Folding arm of a toy drone, used at one front and one rear corner; 600,000 a year. Origin: rotor axis at the arm's underside, x outward, z up.
- Hinge at (-66, 4.5), between a 6.6 mm socket (z 2.2 to 3.8) and a 4.6 mm socket from z 10.2 up. Two 0.8 mm leads run down its axis.
- A spring finger at 202° round the hinge, z 5.1 to 9.7, holds it open and folded by 96.7° or 119.5°. Its nose is 0.4 mm wide with 22° and 50° flanks. A post at x -64.4 stops it open.
- Motor 7 x 20 mm, axis z 6.9, front x -9.3; needs air.
- Rotor bushes, 3.2 mm, seat at z 7.2 and 13.5, over a 15.5 mm gear.
- A cover closes it from below: screw seats at z 2.4, (0, ±9.5) and (-36, 0).
- A guard grips 3.8 mm ears at (0, ±9.5) and stops at z 1.2 under x 11.7.
- Loads: 1.3 N on the pod when lifted by it, 3.7 mN·m of rotor reaction, knocks.

Motor, gear and leads go in from below, so the arm is an upturned trough: moulded ABS with 1.0 mm walls, 10 mm wide and about 12 mm deep, with a round pod at its end. All of it draws vertically, with no slide.

The neck at the hinge is the weak place, as it is only 6 mm deep. I leave it solid except for a 3.6 mm channel for the leads and a small core hole. Lifting by the pod gives 1.3 N x 53 mm / 40 mm³ = 1.7 MPa, and it takes about 30 N to yield, which is the margin for knocks.

The lower pivot is 6.4 mm with a 2.8 mm bore, slotted on one side to let the leads in. A 4.4 mm stub turns above.

The root has three notches, 0.65 mm deep, which the nose enters by 0.55 mm: one for the open arm, with the steep flank, and one for each fold angle. One moulding therefore serves front and rear.

Ribs form saddles for the motor, under eight 2.6 mm cooling holes. The bush seats are 3.15 mm, for a press fit.

The part in CadQuery (millimetres):

```python
"""Arm A."""

import math
import cadquery as cq


def tan(degrees):
    return math.tan(math.radians(degrees))


WALL = 1.0
DRAFT = 1.0
LEAD_IN = 0.3
RIB_DRAFT = 0.7
STOUT = 1.2  # thickness of the cover
PILOT = 1.1
BOSS_D = 3.4
FRONT_FOLD, REAR_FOLD = 119.5, 96.7
ARM_HALF, ARM_H, ARM_DRAFT, ARM_SLOPE = 5.0, 12, 2, 7
PIVOT = (-66, 4.5)
ROOT_R, FLARE_R, HEEL_X = 6.2, 15, -64.5
ROOT_LOW, ROOT_TOP = 4, 10
STEP_X, STEP_R = (-48.8, -52.7), 2  # the underside rises to the root
ARM_EDGE, RIM_NOTCH_X, RIM_NOTCH = 0.4, -28.5, (3, 0.6)
RAMP_X, RAMP_RUN, RAMP_SKEW = -51.9, 2.8, 32  # the top falls to the root along a slanted line
FACET_X, FACET = -33, 1.3  # the inner top edge is bevelled toward the root
VENT_D, VENT_X, VENT_PITCH, VENT_ROWS = 2.6, -10.8, 4, 4.2
TRUNNION_D, TRUNNION_BORE, TRUNNION_END, WIRE_SLOT, WIRE_ANGLE = 6.4, 2.8, 2.2, 1.8, -25
STUB_D = 4.4
STUB_H = 2
PIVOT_PLAY = 0.2
NECK_WALL, NECK_CHANNEL, NECK_BEND, NECK_CORE = 1.6, 3.6, -55, (-62.8, 7.2)
POD_R, POD_SHOULDER, POD_DRAFT = 9.9, 11.6, 2.7
RING_R, RING_TOP, DISH_R, DISH_Z = 8.6, 14.3, 6.7, 13.5
POD_BLEND, RING_NOTCHES, RING_NOTCH = 0.7, 3, (2, 2.8)
EAR_Y, EAR_R, EAR_TOP, EAR_RIB_D = 9.5, 1.9, 6.6, 1.6
LUG_X, LUG_R, LUG_HALF, LUG_Z = 2.5, 9.2, 5, (1.2, 6.4)
TUBE_D, TUBE_LOW = 5.2, 7.2
COVER_Z = 1.2
COVER_SCREW_X = -36
COVER_PLAY = 0.1
COVER_TOP = COVER_Z + STOUT
SADDLE_X = (VENT_X - VENT_PITCH / 2, VENT_X - 3.5 * VENT_PITCH)
RELIEF_X, RELIEF_Z, LEAD_D = -44, 6.4, 0.8  # where arm and cover pinch the leads
DETENT_ANGLE = 202
DETENT_DEPTH = 0.55
DETENT_TIP = 0.4
DETENT_FLANKS = (22, 50)
DETENT_Z = (5.1, 9.7)
MOTOR_D = 7
MOTOR_L = 20
MOTOR_X, MOTOR_Z = -9.3, 6.9
CROWN_FLANKS = ((6.9, 0.54, 0.24), (7.7, 0.84, 0.18))  # radius, tooth width at root and tip
BUSH_BORE = 2
BUSH_D = 3.2
BUSH_L = 2.2
BUSH_GRIP = 0.05
CLIP_H = 5.2


def polar(r, degrees, centre=(0, 0)):
    return centre[0] + r * math.cos(math.radians(degrees)), centre[1] + r * math.sin(math.radians(degrees))


def pins(places, d, z0, z1, draft=DRAFT):
    """Round bosses or core pins, d across at z1 and growing toward their root at z0."""
    height = abs(z1 - z0)
    root = d / 2 + height * tan(draft)
    along = cq.Vector(0, 0, math.copysign(1, z1 - z0))
    pin = cq.Workplane()
    for x, y in places:
        if draft:
            pin = pin.union(cq.Solid.makeCone(root, d / 2, height, cq.Vector(x, y, z0), along))
        else:
            pin = pin.union(cq.Solid.makeCylinder(d / 2, height, cq.Vector(x, y, z0), along))
    return pin


def bores(places, d, mouth, floor):
    """Straight seats with a lead-in at the mouth."""
    lead_in = pins(places, d, mouth, mouth + math.copysign(LEAD_IN, floor - mouth), draft=45)
    return pins(places, d, mouth, floor, draft=0).union(lead_in)


def pilots(places, mouth, floor):
    """Cored holes for tapping screws, of the pilot's size at half depth."""
    return pins(places, PILOT - abs(floor - mouth) * tan(DRAFT), mouth, floor)


def ribs(places, size, z0, z1, draft=RIB_DRAFT):
    """Oblong ribs or cores, of that size at z1 and growing toward their root at z0."""
    grow = 2 * abs(z1 - z0) * tan(draft)
    rib = cq.Workplane()
    for x, y in places:
        rib = rib.union(
            cq.Workplane("XY", origin=(x, y, z0))
            .rect(size[0] + grow, size[1] + grow)
            .workplane(offset=z1 - z0)
            .rect(*size)
            .loft(ruled=True)
        )
    return rib


EARS = [(0, EAR_Y), (0, -EAR_Y)]
COVER_SCREWS = [*EARS, (COVER_SCREW_X, 0)]


def arm_plan(inset, z):
    reach = ROOT_R + FLARE_R
    flare = (PIVOT[0] + math.sqrt(reach**2 - (ARM_HALF + FLARE_R - PIVOT[1]) ** 2), ARM_HALF + FLARE_R)
    meet = math.degrees(math.atan2(flare[1] - PIVOT[1], flare[0] - PIVOT[0]))
    r, half, heel = ROOT_R - inset, ARM_HALF - inset, HEEL_X + inset
    notch = (heel, PIVOT[1] - math.sqrt(r**2 - (heel - PIVOT[0]) ** 2))
    return (
        cq.Workplane("XY", origin=(0, 0, z))
        .moveTo(flare[0], half)
        .lineTo(0, half)
        .lineTo(0, -half)
        .lineTo(heel, -half)
        .lineTo(*notch)
        .threePointArc(polar(r, 180, PIVOT), polar(r, meet, PIVOT))
        .threePointArc(polar(FLARE_R + inset, (meet + 180 + 270) / 2, flare), (flare[0], half))
        .close()
        .val()
    )


def arm_form(inset):
    """The beam, root and pod as one solid; with an inset, the room inside them."""
    tall, lean = ARM_H + 2, tan(ARM_DRAFT)
    top = ARM_H - inset
    foot = RAMP_X - 10 * tan(RAMP_SKEW) + inset / 2
    above = cq.Workplane(cq.Plane((0, 0, top), (1, 0, 0), (0, -tan(ARM_SLOPE), 1))).rect(200, 80).extrude(10)
    beam = cq.Solid.makeLoft([arm_plan(inset, 0), arm_plan(inset + tall * lean, tall)], True)
    form = cq.Workplane(obj=beam).cut(above)
    if not inset:
        form = form.faces(">Z").edges().filter(lambda e: e.Length() > 40).fillet(ARM_EDGE)
    ramp = (
        cq.Workplane("XZ", origin=(0, -10, 0))
        .polyline([(foot, ROOT_TOP - inset), (foot + 2 * RAMP_RUN, ROOT_TOP - inset + 5), (-110, ROOT_TOP + 5), (-110, ROOT_TOP - inset)])
        .close()
        .val()
    )
    form = form.cut(cq.Solid.extrudeLinear(ramp, [], cq.Vector(tan(RAMP_SKEW), 1, 0) * 25))
    shoulder = POD_R - POD_SHOULDER * tan(POD_DRAFT)
    if inset:
        points = [(0, 0), (POD_R - inset, 0), (shoulder - inset, POD_SHOULDER - inset / 2), (RING_R - inset, DISH_Z - inset), (0, DISH_Z - inset)]
        pod = cq.Sketch().polygon([*points, points[0]])
    else:
        points = [(0, 0), (POD_R, 0), (shoulder, POD_SHOULDER), (RING_R + 0.1, POD_SHOULDER + 0.8), (RING_R, RING_TOP),
                  (DISH_R + 0.1, RING_TOP), (DISH_R, DISH_Z), (0, DISH_Z)]
        outer = cq.selectors.BoxSelector((DISH_R + 1, 1, -1), (POD_R + 1, RING_TOP + 1, 1))
        pod = cq.Sketch().polygon([*points, points[0]]).vertices(outer).fillet(POD_BLEND)
    return form.union(cq.Workplane("XZ").placeSketch(pod).revolve(360, (0, 0, 0), (0, 1, 0)))


def under_arm():
    """All that lies below the arm's rim, which steps up at the root."""
    return (
        cq.Workplane("XZ", origin=(0, 40, 0))
        .polyline([(20, -20), (20, 0), (STEP_X[0], 0), (STEP_X[1], ROOT_LOW), (-90, ROOT_LOW), (-90, -20)])
        .close()
        .extrude(80)
        .edges(cq.selectors.NearestToPointSelector((STEP_X[1], 0, ROOT_LOW)))
        .fillet(STEP_R)
        .union(ribs([(RIM_NOTCH_X, -ARM_HALF)], (RIM_NOTCH[0], 3 * WALL), 0, RIM_NOTCH[1], draft=10))
    )


def neck_room():
    """The channel that takes the leads from the beam to the hollow pivot."""
    half, wide, end = NECK_CHANNEL / 2, ARM_HALF - WALL, PIVOT[0] + TRUNNION_D / 2
    return (
        cq.Workplane("XY")
        .polyline([(RELIEF_X + WALL, wide), (STEP_X[0], half), (NECK_BEND, half), (end, PIVOT[1] - 0.3), (end, -half), (STEP_X[0], -half), (RELIEF_X + WALL, -wide)])
        .close()
        .extrude(ARM_H, taper=RIB_DRAFT)
        .intersect(arm_form(NECK_WALL))
    )


def ear_tabs(z0, z1, grow=0.0):
    d = 2 * (EAR_R + grow)
    return cq.Workplane("XY", origin=(0, 0, z0)).slot2D(2 * EAR_Y + d, d, 90).extrude(z1 - z0)


def motor_room():
    """The can's seat, open downward."""
    r = MOTOR_D / 2
    return (
        cq.Workplane("YZ", origin=(MOTOR_X, 0, 0))
        .moveTo(-r - 0.08, 0)
        .lineTo(r + 0.08, 0)
        .lineTo(r, MOTOR_Z)
        .threePointArc((0, MOTOR_Z + r), (-r, MOTOR_Z))
        .close()
        .extrude(-MOTOR_L - 0.1)
    )


def make_arm_a():
    ceiling = ARM_H + 1
    gear_room = pins([(0, 0)], 2 * CROWN_FLANKS[1][0] + 0.5, 0, DISH_Z)
    inner_form = arm_form(WALL / 2)

    # Motor saddles, the bulkhead in front of the motor and the stop behind it
    front_opening = (
        cq.Workplane("YZ", origin=(MOTOR_X - 1, 0, 0))
        .moveTo(-2.6, 0)
        .lineTo(2.6, 0)
        .lineTo(2.5, MOTOR_Z)
        .threePointArc((0, MOTOR_Z + 2.5), (-2.5, MOTOR_Z))
        .close()
        .extrude(3)
    )
    fittings = (
        ribs([(x, 0) for x in SADDLE_X], (WALL, 2 * ARM_HALF), ceiling, MOTOR_Z - 2)
        .union(ribs([(MOTOR_X + WALL / 2 + 0.1, 0)], (WALL, 2 * ARM_HALF), ceiling, COVER_TOP + 0.1))
        .union(ribs([(MOTOR_X - MOTOR_L - WALL / 2 - 0.15, 0)], (WALL, 2 * ARM_HALF), ceiling, MOTOR_Z + 2))
        .cut(motor_room())
        .cut(front_opening)
    )
    # Bearing tube, the cover's bosses and the rib that pinches the leads
    fittings = (
        fittings.union(ribs([(RELIEF_X, 0)], (WALL, 2 * ARM_HALF), ceiling, RELIEF_Z + LEAD_D / 2))
        .union(pins([(0, 0)], TUBE_D, DISH_Z, TUBE_LOW))
        .union(pins(COVER_SCREWS[2:], BOSS_D, ceiling, COVER_TOP))
        .union(pins(EARS, 2 * EAR_R, DISH_Z, COVER_TOP).cut(gear_room))
    )
    # The neck is solid beside its channel, from the pivot on; ribs run from the pivot to the wall behind the detent's notches
    cover_room = under_arm().union(ribs([(STEP_X[0] + 5, 0)], (10, 30), 0, COVER_TOP + COVER_PLAY))
    neck = ribs([((RELIEF_X + HEEL_X) / 2, 2)], (RELIEF_X - HEEL_X, 20), ceiling, 0).cut(neck_room()).cut(cover_room)
    fittings = fittings.union(neck)
    for angle, wide in ((DETENT_ANGLE, 1.8), (DETENT_ANGLE - (FRONT_FOLD + REAR_FOLD) / 2, 3.6)):
        rib = ribs([(TRUNNION_D / 2 + 1.2, 0)], (4, wide), ceiling, ROOT_LOW)
        fittings = fittings.union(rib.rotate((0, 0, 0), (0, 0, 1), angle).translate((*PIVOT, 0)))
    fittings = fittings.cut(pins([NECK_CORE], 1.4, ROOT_LOW, ROOT_TOP - NECK_WALL)).intersect(inner_form)

    trunnion = pins([PIVOT], TRUNNION_D, ROOT_TOP - WALL / 2, TRUNNION_END, draft=RIB_DRAFT).edges("<Z").chamfer(LEAD_IN)
    stub = pins([PIVOT], STUB_D, ROOT_TOP, ROOT_TOP + STUB_H, draft=0).edges(">Z").chamfer(LEAD_IN)
    ears = (
        pins(EARS, 2 * EAR_R, COVER_TOP, CLIP_H, draft=0)
        .union(pins(EARS, 2 * (EAR_R - (EAR_TOP - CLIP_H) * tan(3)), CLIP_H, EAR_TOP, draft=3))
        .edges(">Z")
        .fillet(0.7)
        .union(pins(EARS, EAR_RIB_D, EAR_TOP - 0.2, POD_SHOULDER - 0.4))
        .edges(">Z")
        .fillet(0.6)
        .cut(inner_form)
    )
    lug = (
        pins([(LUG_X, 0)], 2 * (LUG_R - 0.1), *LUG_Z)
        .intersect(ribs([(12, 0)], (12, 2 * LUG_HALF), *LUG_Z))
        .cut(pins([(0, 0)], 2 * POD_R - 1.4, 0, ARM_H, draft=0))
    )

    # Bevel along the inner top edge
    edge = (ARM_HALF - ARM_H * tan(ARM_DRAFT), ARM_H + ARM_HALF * tan(ARM_SLOPE))
    bevel = [
        cq.Workplane("YZ", origin=(x, 0, 0))
        .polyline([(edge[0] - deep - 1, edge[1] + 1), (edge[0] + 1, edge[1] - deep - 1), (edge[0] + 1, edge[1] + 1)])
        .close()
        .val()
        for x, deep in ((FACET_X, -0.1), (STEP_X[0] - 0.5, FACET))
    ]
    arm = (
        arm_form(0)
        .cut(cq.Solid.makeLoft(bevel, True))
        .cut(arm_form(WALL))
        .cut(under_arm())
        .cut(ear_tabs(0, COVER_TOP, COVER_PLAY))
    )
    for part in (fittings, trunnion, stub, ears, lug):
        arm = arm.union(part)
    # The pivot is hollow and slotted for the leads
    slot = ribs([(TRUNNION_D / 2, 0)], (TRUNNION_D - 1, WIRE_SLOT), TRUNNION_END, ROOT_TOP - NECK_WALL)
    arm = arm.cut(pins([PIVOT], TRUNNION_BORE, TRUNNION_END, ROOT_TOP - NECK_WALL))
    arm = arm.cut(slot.rotate((0, 0, 0), (0, 0, 1), WIRE_ANGLE).translate((*PIVOT, 0)))
    # Notches in the pod's ring
    ring_notch = ribs([(DISH_R, 0)], RING_NOTCH, RING_TOP, DISH_Z, draft=10)
    for i in range(RING_NOTCHES):
        arm = arm.cut(ring_notch.rotate((0, 0, 0), (0, 0, 1), i * 360 / RING_NOTCHES))
    # Cooling holes over the motor
    arm = arm.cut(
        cq.Workplane("XY", origin=(VENT_X - 1.5 * VENT_PITCH, 0, ARM_H - 2 * WALL))
        .rarray(VENT_PITCH, VENT_ROWS, 4, 2)
        .circle(VENT_D / 2)
        .extrude(3)
    )
    # Bush seats and screw pilots
    for mouth, floor in ((TUBE_LOW, TUBE_LOW + BUSH_L + 0.2), (DISH_Z, DISH_Z - BUSH_L - 0.2)):
        arm = arm.cut(bores([(0, 0)], BUSH_D - BUSH_GRIP, mouth, floor))
    arm = (
        arm.cut(pins([(0, 0)], BUSH_BORE + 0.5, TUBE_LOW, DISH_Z, draft=0))
        .cut(pilots(EARS, COVER_TOP, EAR_TOP - 0.8))
        .cut(pilots(COVER_SCREWS[2:], COVER_TOP, COVER_TOP + 5))
    )
    # Detent notches for the open arm and for either folded place. The first ends on a ledge, by which the detent's nose keeps the arm on its pivot
    for fold, flanks, foot in (
        (0, DETENT_FLANKS, DETENT_Z[0] - PIVOT_PLAY),
        (REAR_FOLD, DETENT_FLANKS[1:] * 2, ROOT_LOW),
        (FRONT_FOLD, DETENT_FLANKS[1:] * 2, ROOT_LOW),
    ):
        seat = ROOT_R - foot * tan(ARM_DRAFT) - DETENT_DEPTH
        angle = DETENT_ANGLE - fold
        notch = (
            cq.Workplane(cq.Plane((*PIVOT, foot), (*polar(1, angle), 0), (0, 0, 1)))
            .polyline([(seat + out, side * (DETENT_TIP / 2 + out * tan(flank))) for side, flank in zip((-1, 1), flanks) for out in (1, -0.1)[::side]])
            .close()
            .val()
        )
        arm = arm.cut(cq.Solid.extrudeLinear(notch, [], cq.Vector(*polar(-tan(ARM_DRAFT), angle), 1) * ROOT_TOP))
    return arm


result = make_arm_a()
```
